At the centre of a wheel that turns on a fixed 3 mm shaft, this part holds the axle's bearings on a circuit board. From the board's face upward come a 0.2 mm shim, a ball bearing, a 1.8 mm collar and a second bearing. Both bearings are 3 × 9 × 2.5 mm, with outer rings 0.4 mm thick at the face. Eight M3 screws, with 5.5 mm heads 3 mm high, pass through at 10 mm radius. Eight spokes press inward on the part at 13 mm radius, up to 2 mm above the board, and centre the rim by it. Overhead, an orbiting ring passes at 7.8 mm, and its screw heads hang down to 6.5 mm everywhere outside 6.7 mm radius. Lifting the cart by its wheel loads each bearing with 67 N. Build 15 a year.

What matters is that the bearings and the edge under the spokes share one axis. So the ABS print carries stock, and bore, edge and screw holes are finished in one set-up on the mill.

The bore is 8.96 mm, a light press on the 9 mm rings, and 7.0 mm deep, exactly the height of shim, bearings and collar. A lip 0.5 mm thick closes its top. Its opening is 8.4 mm, so it touches the outer ring only.

That makes 7.5 mm of height, under the orbiting ring. The boss is 12.6 mm across and passes inside the hanging screw heads, with 1.8 mm of wall round the bearings. At 67 N a bearing presses on it with 67 / (9 × 2.5) = 3 MPa.

The flange is 26 mm across and 2.5 mm thick, which backs the spokes over their full 2 mm and keeps the screw heads low.

The part in FreeCAD (millimetres):

```python
"""Carrier."""

import FreeCAD as App
import Part
from FreeCAD import Vector

SPOKES = 8
LEAD_IN = 0.3
INNER_SCREW_R = 10
SCREW_HOLE_D = 3.3
SHAFT_D = 3
AXLE_BEARING = (SHAFT_D, 9, 2.5)
COLLAR_H = 1.8
SHIM_T = 0.2
GRIP = 0.04  # interference of a press fit in plastic
AXLE_SEAT_D, AXLE_SEAT_H = AXLE_BEARING[1] - GRIP, SHIM_T + COLLAR_H + 2 * AXLE_BEARING[2]
CARRIER_D, CARRIER_T, CARRIER_H, CARRIER_BOSS_D, CARRIER_LIP_D = 26, 2.5, AXLE_SEAT_H + 0.5, 12.6, 8.4


def circles(part, d):
    return [e for e in part.Edges if isinstance(e.Curve, Part.Circle) and abs(e.Curve.Radius - d / 2) < 1e-4]


def height(edge):
    return edge.CenterOfMass.z


carrier = Part.makeCylinder(CARRIER_D / 2, CARRIER_T)
carrier = carrier.fuse(Part.makeCylinder(CARRIER_BOSS_D / 2, CARRIER_H)).removeSplitter()
carrier = carrier.makeFillet(0.8, [min(circles(carrier, CARRIER_BOSS_D), key=height)])
carrier = carrier.cut(Part.makeCylinder(CARRIER_LIP_D / 2, CARRIER_H))
carrier = carrier.cut(Part.makeCylinder(AXLE_SEAT_D / 2, AXLE_SEAT_H))
carrier = carrier.makeChamfer(LEAD_IN, [min(circles(carrier, AXLE_SEAT_D), key=height)])
hole = Part.makeCylinder(SCREW_HOLE_D / 2, CARRIER_H, Vector(INNER_SCREW_R, 0, 0))
for i in range(SPOKES):
    carrier = carrier.cut(hole.rotated(Vector(0, 0, 0), Vector(0, 0, 1), i * 360 / SPOKES))

result = carrier
Part.show(result)
```
